- The hub of a rocker that a hydraulic cylinder swings to and fro.
- Turns on a fixed 20 mm axle between two walls. Datum: the front wall's face; the rear wall is at 108 mm.
- Two 6 mm rocker plates are welded round it, at 4.5 to 10.5 mm and 47.5 to 53.5 mm, with 30.3 mm holes.
- Runs on two plain bushes, 20 mm bore, 23 mm outside, 20 mm long, pressed in.
- Radial load up to 14 kN, shared by the plates.
- Sand and rain; no greasing.
- Make 400 a year.

The hub should use the whole width between the walls, because the plates sit near one end and the bushes need a wide base. It is 106 mm long, with 1 mm of play at each end.

The plates' load acts 28 mm from the front end, so the front bush takes 79%, or 11 kN. On 20 × 20 mm this is 28 MPa, which a dry PTFE-lined bush can bear.

Tube of 30 × 4 mm suits the plates' holes. Its 22 mm bore is opened to 23 mm over 20 mm at each end, which leaves 3.5 mm of wall and a shoulder behind each bush. At the second plate 14 kN bends it with about 72 MPa. The tube is sawn to length, and both seats are reamed after welding so that they stay round and in line.

The part in CadQuery (millimetres):

```python
"""Rocker hub. z runs to the rear from the hub's front end, which is 1 mm behind the brief's datum, the front wall's face."""

import cadquery as cq

REAR_Y = 645
BULKHEAD_T = 12
BULKHEAD_Y = 531
SIDE_PLAY = 1
BUSH = (20, 23, 20)
HUB = (30, 4)
HUB_Y = (BULKHEAD_Y + BULKHEAD_T / 2 + SIDE_PLAY, REAR_Y - SIDE_PLAY)


def bushed_tube(length):
    """A tube that is reamed at both ends for a bush."""
    return (
        cq.Workplane("XY")
        .circle(HUB[0] / 2)
        .circle(HUB[0] / 2 - HUB[1])
        .extrude(length)
        .faces("<Z")
        .workplane()
        .hole(BUSH[1], BUSH[2])
        .faces(">Z")
        .workplane()
        .hole(BUSH[1], BUSH[2])
    )


result = bushed_tube(HUB_Y[1] - HUB_Y[0])
```
